Each end of a servo motor's magnet rotor needs a closing plate from which material can be taken to balance it.

- Seat: knurled shaft, 22.08 mm across. At the front only 1.5 mm is free between a shaft collar and the first rotor sheet.
- Rotor sheet: 40.6 mm across its highest points. Four pegs, 2 mm across and 0.25 mm high, stand on its face at x ±12.1, y ±8.8 from the axis.
- Magnets stand round the sheet, under a band of 43.7 mm bore. The plate must not short-circuit their flux.
- Correction: at least 5 g mm a plate, by removing material only.
- Speed 5,000 rpm, in a closed motor at about 115 °C.
- The same plate serves both ends; 40,000 a year.

The flux rules out steel, and the correction asks for dense metal in a 1.5 mm gap. Brass is non-magnetic, heavy and easy to drill, so the plate is a washer stamped from C260 sheet.

The 22 mm bore presses onto the knurl and needs no other fixing. At 41 mm outside, the plate just covers the 40.6 mm sheet and stays inside the band.

Four 3 mm holes clear the sheet's 2 mm pegs, so the plate lies flat. They lie in opposite pairs and add no unbalance.

A 3 mm drilling through the plate removes 10.6 mm³, or 0.09 g. At 17 mm radius, clear of the magnets, that is 1.5 g mm, and four drillings side by side give about 6 g mm, above the 5 required.

CAD program (CadQuery, mm):

```python
"""Balance plate. Its holes lie over the pegs of the stack's last sheet."""

import math
import cadquery as cq

SEAT_D = 22
POLES = 10
RELIEF_AT = 15
PLATE_D, PLATE_T, PLATE_HOLE = 41, 1.5, 3


def polar(radius, degrees):
    """A point at an angle from the top, positive toward +x."""
    return radius * math.sin(math.radians(degrees)), radius * math.cos(math.radians(degrees))


def corners(x, y):
    return [(x, y), (-x, y), (-x, -y), (x, -y)]


ROTOR_LOCKS = corners(*polar(RELIEF_AT, 1.5 * 360 / POLES))

result = (
    cq.Workplane("XY")
    .circle(PLATE_D / 2)
    .circle(SEAT_D / 2)
    .pushPoints(ROTOR_LOCKS)
    .circle(PLATE_HOLE / 2)
    .extrude(PLATE_T)
)
```
